- Covers both joints of an artificial thumb and keeps dirt from their greased gears.
- Datum: the centre of the swing joint; x toward the thumb's side of the hand, y to its back, z to the fingertips.
- Palm end: an opening of about 43 x 42 mm, centred at (2.8, 4.4, -3.8) mm. It faces out of the palm, 23.5° toward the thumb, and its hidden side wraps round the hand's edge. Its collar has a groove 2.2 mm wide and 0.9 mm deep.
- Thumb end: a section of 22 x 23 mm, with a groove 0.9 mm deep from 16.4 to 18.8 mm beyond the bending axis. That axis is 21.5 mm from the swing axis. The section's middle lies 10.3 mm from the bending axis, toward the back of the thumb.
- Motion: 90° of swing from flat beside the palm, 55° of bend. The boot is shaped for the thumb 20° out from flat and unbent, where it rises 43° toward the fingertips. On the hidden side the path is about 21 mm with the thumb flat, 30 mm as shaped and 58 mm at full swing.
- The drives have little force to spare.
- Inside, the arm between the joints and the bending joint's gear and clutch press the boot's waist aside as the thumb swings.
- Fitted last, over the finished thumb; 200 a year.

The hidden side has to grow from 30 mm, as moulded, to 58 mm, and to close up to 21 mm when the thumb lies flat. No smooth sleeve does that without loading the motors, so the boot is a bellows: its folds open before the material stretches.

It has four crests. They fan out underneath and crowd together on top in a waist. The folds are deepest on the hidden side, where the travel is. The wall is silicone of 0.8 mm, less in the tightest fold, and bends easily. Full swing should draw those folds just straight and stretch the waist by a quarter, which is to be tested. So is the wear where the gear and clutch rub the waist.

Each end has an inner bead that snaps into its groove. Both ends are 0.35 mm smaller all round than what they sit on, so they hold and seal by their own stretch, and come off for service without tools.

It is pressed on a mandrel between two side halves, as the folds lock it in any other direction. Silicone stretches enough to come off the mandrel.

CAD program (CadQuery, mm):

```python
"""Thumb boot. The axes run as in the brief, but the origin lies at (-21, 26.3, -30) from its datum, which is THUMB_ROOT here."""

import math
import cadquery as cq


class Ring:
    def __init__(self, x, y, z, azimuth, rise, a, b, full, sweep=0):
        self.x, self.y, self.z = x, y, z
        self.azimuth, self.rise = azimuth, rise
        self.a, self.b, self.full, self.sweep = a, b, full, sweep


BEVEL = 0.5
THUMB_ROOT, THUMB_AZIMUTH, THUMB_RISE = (21, -26.3, 30), -20, 43  # the root is the centre of the swing joint; at azimuth 0 the thumb lies flat beside the palm
FLEXION_AT = (21.5, 0.3, 1)  # the centre of the bending joint, in the frame CARRIER, which swings with the thumb
THUMB_ROWS = [(14.7, 11, -21.8, 1.2), (22, 11, -21.7, 1.1), (34, 10.8, -21.3, 0.8), (46, 10.5, -20.7, 0.4), (53, 10.5, -20.3, 2.6), (58, 10.4, -17.4, 4.9),
              (64, 9.8, -11.8, 6.2), (70, 8.2, -7.2, 5.4), (74, 5.8, -4.2, 3.8), (76.3, 3.2, -2.4, 2), (77.1, 1, -1, 0.4)]
THUMB_FULLNESS = 2.3
MOUTH = Ring(23.8, -21.9, 26.2, -66.5, 0, 23.4, 22.8, (2.05, 4, 4.6, 2.3), -7.5)  # square at the front, and wrapped round the hand's edge
BOOT_CRESTS = [[(43.5, -10.5, 35), (36, -22.5, 47.5), (17.5, -29, 48), (13, -41.5, 50), (10, -47.5, 12), (10.5, -37, 2), (38.5, -20.5, 0), (47.5, -12.5, 7.5)],
               [(48, -11.5, 29), (36.5, -26, 47), (28, -30, 49), (21.5, -47.5, 45.5), (22, -52.5, 9.5), (21.5, -43, 1), (42.5, -22, -1), (53, -14.5, 6)],
               [(54.5, -14.5, 28), (40, -31, 45), (35.5, -28.5, 47.5), (29, -52.5, 40), (32, -55, 8.5), (33.5, -46.5, 1), (46.5, -23.5, -0.5), (59, -16.5, 9.5)],
               [(61, -14.5, 29.5), (49, -31, 44), (41.5, -36.5, 49.5), (37, -55.5, 38), (41.5, -54, 7), (44.5, -46, 3), (50.5, -25.5, 1.5), (64, -20, 11)]]
FOLD_DEPTHS = [(1.4, 0.8, 2, 1.8, 1.2, 1.4, 1.4, 2.4), (4, 2.4, 3, 2.2, 2.4, 2.8, 3, 5), (1.4, 0.2, 2.2, 2.2, 2.6, 3.2, 3.4, 5.8), (3.2, 1, 3.6, 2.2, 2.8, 3.2, 3.4, 6)]  # before each crest
CONE_SWELL = (-0.4, -0.4, -0.4, 0.8, 2, 1.4, 1.8, 1)
BOOT_WALL = 0.8
CREST_W = 2.6
CREST_SHARE = 0.28
FLOOR_SHARE = 0.6
MOUTH_RIM = 1.8
BEAD_L = 1.8
BEAD_H = 0.9
BARB_L = 1.4
BOOT_STRETCH = 0.35
CUFF_GROOVE, CUFF_TO, CUFF_ROLL = 16.4, 18.6, 0.6
SEAM_GAP = 0.2
LOFT_STEPS = 12


def polar(r, degrees):
    return r * math.cos(math.radians(degrees)), r * math.sin(math.radians(degrees))


def ring_plane(ring):
    flat, rise = polar(1, ring.rise)
    return cq.Plane(origin=(ring.x, ring.y, ring.z), xDir=(*polar(1, ring.azimuth + 90), 0), normal=(*polar(flat, ring.azimuth), rise))


def cage(ring, along=0.0, less=0.0):
    """The eight corners between which a ring's curve runs, moved along its normal and drawn in."""
    plane, (i, j, k, l) = ring_plane(ring), ((8 * 2 ** (-1 / full) - 4) / 3 for full in ring.full)
    corners = ((1, i), (i, 1), (-j, 1), (-1, j), (-1, -k), (-k, -1), (l, -1), (1, -l))
    return [plane.toWorldCoords(((ring.a - less) * u, (ring.b - less) * v, along + ring.sweep * (u == 1))) for u, v in corners]


def quarters(c):
    """The four Bezier edges of the curve in a cage."""
    return [cq.Edge.makeBezier([(c[k - 1] + c[k]) / 2, c[k], c[k + 1], (c[k + 1] + c[k - 6]) / 2]) for k in (0, 2, 4, 6)]


def loop(c):
    """The closed curve in a cage."""
    return cq.Wire.assembleEdges(quarters(c))


def blend(cages, share):
    """The cage at a share of the way along a curved stretch."""
    while len(cages) > 1:
        cages = [[p + (q - p) * share for p, q in zip(*two)] for two in straight(cages)]
    return cages[0]


def skin(cages):
    """The four faces of one stretch."""
    if len(cages) == 2:
        return [cq.Face.makeRuledSurface(start, end) for start, end in zip(*map(quarters, cages))]
    loft = cq.Solid.makeLoft([loop(blend(cages, step / LOFT_STEPS)) for step in range(LOFT_STEPS + 1)])
    return [face for face in loft.Faces() if face.geomType() != "PLANE"]


def mouth_step(cages):
    """A step across the mouth: flat along two quarters, and swept along the others."""
    start, end = map(quarters, cages)
    sides = [cq.Edge.makeLine(start[1].startPoint(), end[1].startPoint()), cq.Edge.makeLine(start[2].endPoint(), end[2].endPoint())]
    flat = cq.Face.makeFromWires(cq.Wire.assembleEdges([start[1], start[2], sides[1], end[2], end[1], sides[0]]))
    return [flat, *[cq.Face.makeRuledSurface(start[k], end[k]) for k in (0, 3)]]


def cuff_step(cages):
    """A flat step across the cuff, from the wider cage to the narrower."""
    wide, narrow = map(loop, cages)
    return [cq.Face.makeFromWires(wide, [narrow])]


def straight(cages):
    return [[start, end] for start, end in zip(cages, cages[1:])]


def stepped(ring, corners):
    """Straight stretches through (along, inward) corners."""
    return straight([cage(ring, *corner) for corner in corners])


def flowing(cages):
    """Curved stretches from the first cage to the last, which round off each one between."""
    joints = [cages[0], *[[(p + q) / 2 for p, q in zip(*two)] for two in straight(cages[1:-1])], cages[-1]]
    return [list(stretch) for stretch in zip(joints, cages[1:], joints[1:])]


def inward(here, start, end):
    """At each corner of a cage, the way into the boot, square to the skin that runs from one cage to another."""
    return [(end[k] - start[k]).cross((p - here[k - 1]).normalized() + (here[k - 7] - p).normalized()).normalized() for k, p in enumerate(here)]


def inner_cage(before, here, after):
    """A cage of the bellows one wall further in, mitred between its neighbours."""
    return [p + (u + v) * (BOOT_WALL / (1 + u.dot(v))) for p, u, v in zip(here, inward(here, before, here), inward(here, here, after))]


def sunk(start, end, share, depths):
    """The cage at a share of the way from one to another, drawn in by these depths."""
    here = [p + (q - p) * share for p, q in zip(start, end)]
    return [p + way * depth for p, way, depth in zip(here, inward(here, start, end), depths)]


BOOT_NECK = Ring(MOUTH.x, MOUTH.y, MOUTH.z, MOUTH.azimuth, MOUTH.rise, MOUTH.a - MOUTH_RIM, MOUTH.b - MOUTH_RIM, MOUTH.full, MOUTH.sweep)
NECK_END, BEAD_IN = BEAD_L + BARB_L + SEAM_GAP, BOOT_WALL + BEAD_H


def thumb_cuff():
    """The outside of the boot's cuff, in the thumb."""
    _, half, low, high = THUMB_ROWS[0]
    over = BOOT_WALL - BOOT_STRETCH
    return Ring(0, 0, (low + high) / 2, 0, 0, half + over, (high - low) / 2 + over, (THUMB_FULLNESS,) * 4)


def boot_stretches():
    """The outer and the inner skin, from the bead on the palm's collar to the bead in the thumb's groove."""
    flat = thumb_cuff()
    cuff = Ring(*(THUMB * cq.Location((flat.x, flat.y, flat.z))).toTuple()[0], THUMB_AZIMUTH, THUMB_RISE, flat.a, flat.b, flat.full)
    first, last = BEAD_L + BEVEL, THUMB_ROWS[0][0]
    rings = [cage(BOOT_NECK, NECK_END), *[[cq.Vector(*p) for p in crest] for crest in BOOT_CRESTS], cage(cuff, last - BOOT_WALL)]
    outer = [cage(BOOT_NECK, first), rings[0]]
    for before, crest, after, depths in zip(rings, rings[1:], rings[2:], FOLD_DEPTHS):
        lands = [((q - p).normalized() + (r - q).normalized()).normalized() * max(CREST_W, CREST_SHARE * min((q - p).Length, (r - q).Length)) for p, q, r in zip(before, crest, after)]
        edges = [[p + land * (way / 2) for p, land in zip(crest, lands)] for way in (-1, 1)]
        outer += [*[sunk(outer[-1], edges[0], (1 + way * FLOOR_SHARE) / 2, depths) for way in (-1, 1)], *edges]
    outer += [sunk(outer[-1], rings[-1], share, [-part * swell for swell in CONE_SWELL]) for share, part in ((0.2, 0.4), (0.65, 1))]
    outer += [rings[-1], cage(cuff, last)]
    inner = [cage(BOOT_NECK, first, BOOT_WALL), *map(inner_cage, outer, outer[1:], outer[2:]), cage(cuff, last, BOOT_WALL)]
    roll = [cage(cuff, *corner) for corner in ((CUFF_TO - BEAD_L, 0), (CUFF_TO - BEAD_L / 2, -CUFF_ROLL), (CUFF_TO, -CUFF_ROLL), (CUFF_TO, 0))]
    return ([*stepped(BOOT_NECK, [(0, 0), (first, 0)]), *flowing(outer), *stepped(cuff, [(last, 0), (CUFF_TO - BEAD_L, 0)]), roll],
            [*stepped(BOOT_NECK, [(0, BEAD_IN), (BEAD_L, BEAD_IN), (BEAD_L, BOOT_WALL), (first, BOOT_WALL)]), *flowing(inner),
             *stepped(cuff, [(last, BOOT_WALL), (CUFF_GROOVE, BOOT_WALL), (CUFF_GROOVE, BEAD_IN), (CUFF_TO, BEAD_IN)])])


CARRIER = cq.Location(THUMB_ROOT) * cq.Location((0, 0, 0), (0, 0, 1), THUMB_AZIMUTH)
THUMB = CARRIER * cq.Location(FLEXION_AT) * cq.Location((0, 0, 0), (0, 1, 0), -THUMB_RISE)

outer, inner = boot_stretches()
faces = [face for cages in [*outer, inner[0], *inner[2:-2], inner[-1]] for face in skin(cages)]
faces += mouth_step([outer[0][0], inner[0][0]]) + mouth_step(inner[1])  # the mouth's end and the back of its bead
faces += cuff_step(inner[-2]) + cuff_step([outer[-1][-1], inner[-1][-1]])  # the back of the cuff's bead and the cuff's end

result = cq.Workplane(obj=cq.Solid.makeSolid(cq.Shell.makeShell(faces)))
```
